The blade motor of a mower stands in an aluminium cup that a screw beside it raises. This part ties the cup to the screw's nut. Datum: the cup's axis, at its upper end.

- Cup: 70 mm outside, 64 inside. Three tapped M4 holes at z −8, at 60, 180 and 300° from the screw.
- Screw axis 52 mm from the cup's. Its brass nut is 14.08 mm across and 16 long, with a chamfer that leaves its upper end 13.1 mm across, and a flange of 18 mm below.
- The motor's lead leaves through the cup's open end.
- It lifts about 70 N, weight and seal drag together.
- At the top of the travel the screw's head, 14 mm across, comes down on the part above the nut. A user can press it there with 1.5 kN.
- 2,000 a year.

A ring with a boss at its side has too many shapes for cheap machining, so I mould it. PA6-GF30 is stiff enough for a load that pulls 52 mm off centre.

The ring is 18 mm high with a 3 mm wall. It grips 16 mm of the cup, and a 2 mm lip rests on the cup's end, open to 64 mm for the lead. Three flats on the outside give the M4 heads a square seat, with 4.5 mm holes.

Two ribs of 2.6 mm over the full height tie the boss to the ring. The boss has a 3 mm wall round the nut. The lip continues over it with a 10.6 mm hole, so the screw's head pinches it against the nut instead of bending it: 1.5 kN on about 46 mm² is 33 MPa.

The nut's seat is bored after moulding for a true press fit, and the cross holes are drilled in a jig.

The part in build123d (millimetres):

```python
"""Cup collar. With stock, as moulded, before the nut's seat is bored and the cross holes are drilled.

The origin is on the cup's axis at the ring's lower face, 16 below the cup's upper end; x points to the screw.
"""

import math
from build123d import *

SIDES = (-1, 1)  # right, left
DRAFT = math.tan(math.radians(1))
PIN_DRAFT = 0.55 * DRAFT  # the least that cores and ribs get
CUT = Mode.SUBTRACT
CLEAR = {2.9: 3.3, 3: 3.4, 3.9: 4.4, 4: 4.5, 4.8: 5.4, 5: 5.5, 6: 6.6}
CUP_D = 70
CUP_BORE = 64
LEAD_R = 52
LEAD_D = 10
COLLAR_H, COLLAR_WALL, COLLAR_LIP, COLLAR_SEAT_R, COLLAR_SCREW_Z = 18, 3, 2, 39.5, 8
NUT_H = COLLAR_H - COLLAR_LIP
NUT_D = 14
THIRDS = (60, 180, 300)


def outline(corners, plane=Plane.XY):
    """A closed wire through corners (u, v) or (u, v, radius)."""
    points, bends = [Vector(c[0], c[1]) for c in corners], []
    for k, (point, corner) in enumerate(zip(points, corners)):
        back, on = (points[k - 1] - point).normalized(), (points[(k + 1) % len(points)] - point).normalized()
        radius, half = corner[2] if len(corner) > 2 else 0, math.radians(back.get_angle(on)) / 2
        reach = radius / math.tan(half)
        bends.append([point + back * reach, point + (back + on).normalized() * (radius / math.sin(half) - radius), point + on * reach] if radius else [point])
    bends, edges = [[plane.from_local_coords(p) for p in bend] for bend in bends], []
    for bend, following in zip(bends, bends[1:] + bends[:1]):
        edges += [Edge.make_three_point_arc(*bend)] if len(bend) > 1 else []
        edges.append(Edge.make_line(bend[-1], following[0]))
    return Wire(edges)


def inset(corners, by):
    """The corners of an anticlockwise outline, moved inward."""
    points, moved = [Vector(c[0], c[1]) for c in corners], []
    for k, (point, corner) in enumerate(zip(points, corners)):
        a, b = (Vector(0, 0, 1).cross(way).normalized() for way in (point - points[k - 1], points[(k + 1) % len(points)] - point))
        new = point + (a + b) * (by / (1 + a.dot(b)))
        moved.append((new.X, new.Y, corner[2] - math.copysign(1, a.cross(b).Z) * by if len(corner) > 2 and corner[2] else 0))
    return moved


def whole(half):
    """A plan from its left half."""
    return half + [(x, -y, r) for x, y, r in reversed(half)]


def oblong(length, width, radius=0, x=0, y=0):
    return whole([(length / 2, width / 2, radius), (-length / 2, width / 2, radius)]) if not (x or y) else [(u + x, v + y, r) for u, v, r in oblong(length, width, radius)]


def walls(corners, *levels, plane=Plane.XY):
    """A drafted extrusion of a plan through levels (height, inset)."""
    steps = []
    for (z0, by0), (z1, by1) in zip(levels, levels[1:]):
        step = prism(inset(corners, by0), z0, z1, plane)
        sides = [face for face in step.faces() if abs(face.normal_at().dot(plane.z_dir)) < 0.5]
        steps.append(step if by0 == by1 else step.draft(sides, plane.offset(z0), math.degrees(math.atan((by1 - by0) / (z1 - z0)))))
    return steps[0].fuse(*steps[1:]) if len(steps) > 1 else steps[0]


def prism(corners, start, end, plane=Plane.XY):
    return Solid.extrude(Face(outline(corners, plane.offset(start))), plane.z_dir * (end - start))


def turned(profile):
    """A profile (r, z), revolved about z."""
    return Solid.revolve(Face(outline(profile, Plane.XZ)), 360, Axis.Z)


def pin(start, end, d, end_d=None):
    """A boss, peg or core pin between two points, drafted from d to end_d."""
    way = Vector(end) - Vector(start)
    plane = Plane(origin=start, z_dir=way)
    return Solid.make_cone(d / 2, end_d / 2, way.length, plane) if end_d else Solid.make_cylinder(d / 2, way.length, plane)


def post(z0, z1, d, end_d=None):
    return pin((0, 0, z0), (0, 0, z1), d, end_d)


def rib(a, b, root_z, tip_z, root=1.8):
    """A drafted rib between two points of the plan."""
    way = Vector(b) - Vector(a)
    plane = Plane(origin=(Vector(a) + Vector(b)) / 2, x_dir=way, z_dir=(0, 0, 1))
    return walls(oblong(way.length, root), (root_z, 0), (tip_z, PIN_DRAFT * abs(tip_z - root_z)), plane=plane)


def facing(point, way=(0, 0, 1)):
    """The place of a copy whose z axis points that way."""
    return Location(Plane(origin=point, x_dir=(0, 1, 0) if abs(Vector(way).X) > 0.9 else (1, 0, 0), z_dir=way))


COLLAR_SCREWS = [Rotation(0, 0, a) * facing((COLLAR_SEAT_R, 0, COLLAR_SCREW_Z), (1, 0, 0)) for a in THIRDS]
stock = 0

bore, r, seat = CUP_D / 2 + 0.05, CUP_D / 2 + COLLAR_WALL, NUT_D / 2
with BuildPart() as collar:
    add(turned([(0, 0), (r + 0.3, 0), (r + 0.1, COLLAR_H), (0, COLLAR_H)]))
    add([rib((CUP_D / 2, s * 4.5), (LEAD_R - 5, s * 4.5), 0, COLLAR_H, 2.6) for s in SIDES])
    with Locations(*[Rotation(0, 0, a) for a in THIRDS]):  # flat seats of the screws
        add(walls(oblong(4, 10, x=COLLAR_SEAT_R - 2), (0, -0.08), (COLLAR_H, 0.1)))
    add(turned([(0, 0), (bore + 0.7, 0), (bore + 0.15, 0.8), (bore, NUT_H), (CUP_BORE / 2, NUT_H), (CUP_BORE / 2, COLLAR_H), (0, COLLAR_H)]), mode=CUT)
    with Locations((LEAD_R, 0)):  # the lip over the nut is the upper stop
        add(post(0, COLLAR_H, NUT_D + 2 * COLLAR_WALL + 0.4, NUT_D + 2 * COLLAR_WALL))
        add([turned([(0, 0), (seat - stock / 2, 0), (seat - stock, NUT_H), (0, NUT_H)]), post(NUT_H, COLLAR_H, LEAD_D + 0.6)], mode=CUT)
    if not stock:
        add([post(-6, 1, CLEAR[4]).moved(place) for place in COLLAR_SCREWS], mode=CUT)

result = collar.part
```
